- Keeps a fork shaft from sliding out of its eyes on a pallet stacker, should the grub screws that hold it slip.
- Shaft: 28 mm in diameter, flat ends, with an M8 thread 18 mm deep in the centre of each.
- Eyes: 28.6 mm bore.
- Sideways push: up to 2 kN, which is all the grip the truck's driven wheel has.
- It comes off whenever the forks are changed, with a hex key.
- People walk past it, so no screw head or sharp edge may stand out.
- Indoors. 600 a year, two on each truck.

A plain disc on the shaft's end is enough, if it is larger than the eye. At 34 mm it overlaps the 28.6 mm bore by 2.7 mm all round.

One M8 cap screw holds it. The 2 kN push puts about 55 MPa on the screw's 36.6 mm2. The disc is 18 mm thick: a counterbore 15 mm wide and 9 deep takes the 8 mm head below the surface, and 9 mm of metal stay under it. An M8 x 25 screw then reaches 16 mm into the shaft's 18 mm of thread.

The shape is all lathe work with little stress in it, so free-cutting steel suits it, turned from bar and blackened. The outer rim has a 1 mm chamfer for passing hands and clothes, the inner one 0.5 mm.

CAD program (CadQuery, mm):

```python
"""Shaft collar."""

import cadquery as cq

CLEARANCE = {3: 3.4, 4: 4.5, 5: 5.5, 6: 6.6, 8: 9, 10: 11, 12: 13.5}
COLLAR_D = 34
COLLAR_W = 18


def capped_disc(d, length, screw, sunk):
    """A disc whose top has a counterbore for a cap screw."""
    head, hole = 0.75 * screw + 1.5, CLEARANCE[screw] / 2
    return (
        cq.Workplane("XY")
        .circle(d / 2)
        .extrude(length)
        .faces("<Z")
        .edges()
        .chamfer(0.5)
        .faces(">Z")
        .edges()
        .chamfer(1)
        .faces(">Z")
        .workplane(origin=(0, 0, length))
        .cboreHole(2 * hole, 2 * head, sunk)
    )


result = capped_disc(COLLAR_D, COLLAR_W, 8, 9)
```
